This plate closes the top of a powered wheel box, 150 mm across the cart and 194 mm along it, joins it to the slewing ring above, and carries a 16 kg gearmotor beside it. Take the swivel axis and the upper edges of the box's walls as datum, x toward the gearmotor and y along the cart: the ring's inner race, 76 mm in bore and 127.5 mm across its lower face, sits 13.5 mm up on eight M8 screws on a 98 mm circle, which enter 12 mm; a 20 mm stop pin stands at x = 108; the reducer's four M8 feet lie at x = 194 and 258, y = 3.1 and 117.1, their face 1 mm above the datum with a further 1 mm wanted for packing; and a cable clip's M5 screw sits at (170, 105). The wheel brings up to 11 kN, and 60 plates are needed a year.

Ring and gearmotor must keep their places relative to the wheel, so one plate carries both: it covers the box and runs on as a shelf to x = 280. I laser-cut it from 15 mm S235, together with the holes for the pin, which is welded in with the box, and for the drains, which hold the box for milling. Seats and all other holes I cut after welding, which would otherwise warp them.

- Above, a seat 1.5 mm deep and 132 mm across brings the race to 13.5 mm. A 75.9 mm disc left standing in it centres the race's 76 mm bore.
- Below, a 2 mm seat clears the reducer's feet by the 1 mm wanted. The four holes are 10 mm, so the M8 screws do not force the reducer sideways.
- The pin's hole is 20.4 mm.
- Two 8.5 mm holes inside the race drain its bore.

On both sides, a slanting edge leads from the box to the shelf.

The model, in build123d:

```python
"""Drive box top. It runs on as a shelf, under which the reducer hangs"""

import math
from build123d import *

RAIL_H = 70
WHEEL_D = 160
AXLE_Z = RAIL_H + WHEEL_D / 2
BOX_L = 194
BOX_TOP = 266
TOP_T = 15
BOX_UNDER = BOX_TOP - TOP_T
TOP_OUT = 90
RING_ID = 76
INNER_PCD = 98
RING_SCREWS = 8
SEAT_D, SEAT_DEPTH, PILOT_PLAY, DRAIN, DRAIN_PITCH = 132, 1.5, 0.1, 8.5, 44
PIN_D = 20
PIN_X = 108
MODULE = 2
PINION_TEETH = 20
GEAR_TEETH = 44
REDUCER_X, REDUCER_H, FEET_SEAT = 83, 80, 2  # the output shaft's shoulder; feet to axis; depth of their milled seat
SHIM_T = 1
FEET_HOLE = 10
REDUCER_Z = BOX_UNDER + FEET_SEAT - SHIM_T - REDUCER_H
CENTRES = MODULE * (PINION_TEETH + GEAR_TEETH) / 2
MESH_TILT = math.degrees(math.asin((REDUCER_Z - AXLE_Z) / CENTRES))
REDUCER_Y = CENTRES * math.cos(math.radians(MESH_TILT))
FEET_XS = (111, 175)
FEET_Y = 57
SHELF_X, SHELF_KNEES, SHELF_SIDE, SHELF_NEAR = 280, (135, 176), 72, -32  # the driven box's top plate
SHELF_SEAT, SHELF_SEAT_R = (162, -12), 20  # the corner of the feet's seat
SHELF_CLIP_HOLE = (170, 105)
UP = (Align.CENTER, Align.CENTER, Align.MIN)
CORNER = (Align.MIN, Align.MIN)


def two_feet(pitch, x=0.0, y=0.0):
    return [(x - pitch / 2, y), (x + pitch / 2, y)]


def circle_of(pcd, count, start):
    return [(pcd / 2 * math.cos(math.radians(start + 360 * k / count)), pcd / 2 * math.sin(math.radians(start + 360 * k / count))) for k in range(count)]


def ring_holes(pcd):
    return circle_of(pcd, RING_SCREWS, 180 / RING_SCREWS)


DRAIN_HOLES = two_feet(DRAIN_PITCH)
FEET_HOLES = [(x, side * FEET_Y) for x in FEET_XS for side in (-1, 1)]
SHELF_HOLES = [(REDUCER_X + x, REDUCER_Y + y) for x, y in FEET_HOLES]


def holes(points, d):
    """Round holes in the sketch that is being drawn."""
    with Locations(*points):
        Circle(d / 2, mode=Mode.SUBTRACT)


def box_top(*inboard):
    """With the inner race's seat and pilot"""
    y = BOX_L / 2
    with BuildPart() as top:
        with BuildSketch():
            Polygon((-TOP_OUT, -y), *inboard, (-TOP_OUT, y), align=None)
            holes(ring_holes(INNER_PCD), 8)
            holes([(PIN_X, 0)], PIN_D + 0.4)
            holes(DRAIN_HOLES, DRAIN)  # they drain the ring's bore, and hold the box for milling
        extrude(amount=TOP_T)
        with BuildSketch(Plane.XY.offset(TOP_T)):
            Circle(SEAT_D / 2)
            holes([(0, 0)], RING_ID - PILOT_PLAY)
        extrude(amount=-SEAT_DEPTH, mode=Mode.SUBTRACT)
    return top.part


y, far = BOX_L / 2, REDUCER_Y + SHELF_SIDE
with BuildPart() as top:
    add(box_top((SHELF_KNEES[0], -y), (SHELF_X, SHELF_NEAR), (SHELF_X, far), (SHELF_KNEES[1], far), (SHELF_KNEES[0], y)))
    with BuildSketch(), Locations(SHELF_SEAT):
        RectangleRounded(SHELF_X, SHELF_X, SHELF_SEAT_R, align=CORNER)
    extrude(amount=FEET_SEAT, mode=Mode.SUBTRACT)
    for places, d in ((SHELF_HOLES, FEET_HOLE), ([SHELF_CLIP_HOLE], 5)):
        with Locations(*places):
            Cylinder(d / 2, TOP_T, align=UP, mode=Mode.SUBTRACT)

result = top.part
```
